The open lower end of a syringe's glass barrel needs a guard, because operators change the syringe by hand and may knock or set down the glass. The tube is 27.5 mm outside and 23 mm inside, its mouth chamfered to 24 mm, and the plunger's seal, 23.08 mm across, is fitted through that mouth. Taking the glass's end face and axis as datum, the plunger's thumb nut comes up to 11.8 mm below the glass, and a flat panel stands 21 mm from the axis. Buffers may splash it; 150 a year.

A ring with an inner lip protects both the edge and the end face of the glass. I turn it from stainless steel 303 and passivate it, as buffers will dry on it.

It is 29.5 mm across and 2.8 high, far inside the room given. The upper 2 mm are bored to 27.8 mm, which leaves 0.15 mm all round the glass for epoxy. The wall outside is 0.85 mm. The lip under the glass is 0.8 mm thick, so a knock from below lands on steel.

The lip's bore is 24 mm, the same as the chamfered mouth. It covers the end face but leaves the chamfer open to lead the seal in. The outer lower edge has a 0.5 mm chamfer, kind to fingers.

The part in build123d (millimetres):

```python
"""Barrel rim. z = 0 is the underside of its lip; the glass's end face rests on the lip at z = 0.8."""

from math import hypot
from build123d import *

EDGE = 0.3
GLASS_D = 27.5
GLASS_SEAT = GLASS_D + 0.3  # room for the epoxy
RIM_D, RIM_H, RIM_LIP, RIM_BORE = 29.5, 2.8, 0.8, 24
RIM = [(RIM_D, 0, 0.5), (RIM_D, RIM_H, EDGE)]
RIM_INSIDE = [(RIM_BORE, 0), (RIM_BORE, RIM_LIP), (GLASS_SEAT, RIM_LIP), (GLASS_SEAT, RIM_H)]


def broken(profile, end_d):
    """A turned profile with its chamfers drawn out; its end faces run toward the diameter end_d."""
    points = [(end_d, profile[0][1]), *profile, (end_d, profile[-1][1])]
    result = []
    for before, (d, z, *size), after in zip(points, points[1:], points[2:]):
        for other in (before, after) if size else ():
            length = hypot((other[0] - d) / 2, other[1] - z)
            result.append((d + (other[0] - d) * size[0] / length, z + (other[1] - z) * size[0] / length))
        result += [] if size else [(d, z)]
    return result


def half_section(profile, inside=False):
    """What lies between a turned profile and the z axis."""
    points = [(d / 2, z) for d, z in broken(profile, 1000 if inside else 0)]
    with BuildSketch(Plane.XZ) as sketch:
        Polygon((0, points[0][1]), *points, (0, points[-1][1]), align=None)
    return sketch.sketch


with BuildPart() as part:
    revolve(half_section(RIM))
    revolve(half_section(RIM_INSIDE, inside=True), mode=Mode.SUBTRACT)

result = part.part
```
